In a robot's wrist, a 6 mm shaft brings the drive from a bevel gear to a small gearbox, and this piece holds the shaft's two ball bearings (6 × 13 × 5 mm). It goes into a bore that is 26 mm wide from the front and steps down to 20 mm H7. Measured from that step, the gearbox begins 4 mm in front, and its hub rests on the front bearing 1 mm in front. The bevel gear's hub rests on the rear bearing 56 mm behind. Between the bearings the shaft is 8 mm thick. It turns at up to 3,400 rpm, and the tooth force is about 50 N. Shaft and bearings should be built up on the bench. Grease inside; 3,000 a year.

Two seats 13 mm wide, deep in a casting and in line with each other, are hard to bore in place. A separate sleeve carries both and makes a cartridge that is assembled on the bench.

It is turned from 6061-T6 bar, 59.5 mm long. The loads are small and the metal cuts quickly. The outside is 19.96 mm, a slip fit in the 20 mm bore. A 25.6 mm collar stops it on the step and ends 0.5 mm before the gearbox, so the gearbox never bears on it. Retaining compound holds the sleeve in the bore, since the bevel gear pushes it forward, off the step, with about 13 N.

The bearing seats are 13.02 mm, loose enough to slide the rings in with retaining compound, since a press fit could pinch such thin rings. Their centres are 52 mm apart, which steadies the overhung bevel gear. Between them an 11 mm bore leaves a 1 mm shoulder for each ring and 1.5 mm round the shaft.

The part in CadQuery (millimetres):

```python
"""Shaft sleeve. It stands along z with its front end up; the bore's step is at z = 72."""

import cadquery as cq

PLAY = 0.04  # off the shaft, at pilots and slip fits
BOND = 0.02  # G7 seats of miniature bearings, whose outer rings are set in retaining compound
T_SHAFT_D, MITRE_BACK = 6, 16
T_SLEEVE_D = 20
T_UNIT_D = 26
T_UNIT_X = 76
SMALL_BEARING = (T_SHAFT_D, 13, 5)

SMALL_SEAT_D = SMALL_BEARING[1] + BOND
FRONT_BEARING_X = T_UNIT_X - 3 - SMALL_BEARING[2]
EDGE = 0.3

# sleeve and its front flange
body = (
    cq.Workplane("XY", origin=(0, 0, MITRE_BACK))
    .circle((T_SLEEVE_D - PLAY) / 2)
    .extrude(T_UNIT_X - 4 - MITRE_BACK)
    .faces(">Z").workplane()
    .circle((T_UNIT_D - 0.4) / 2)
    .extrude(3.5)
)

# bore, with a bearing seat at each end
body = (
    body.faces(">Z").workplane().hole(11)
    .faces(">Z").workplane().hole(SMALL_SEAT_D, T_UNIT_X - 0.5 - FRONT_BEARING_X)
    .faces("<Z").workplane().hole(SMALL_SEAT_D, SMALL_BEARING[2])
)

# every outer corner is chamfered: back end, flange rim, bore steps, front mouth
result = (
    body.faces("<Z").edges().chamfer(EDGE)
    .edges(cq.selectors.RadiusNthSelector(-1)).chamfer(EDGE)
    .edges(cq.selectors.RadiusNthSelector(0)).chamfer(EDGE)
    .faces(">Z").edges(cq.selectors.RadiusNthSelector(0)).chamfer(EDGE)
)
```
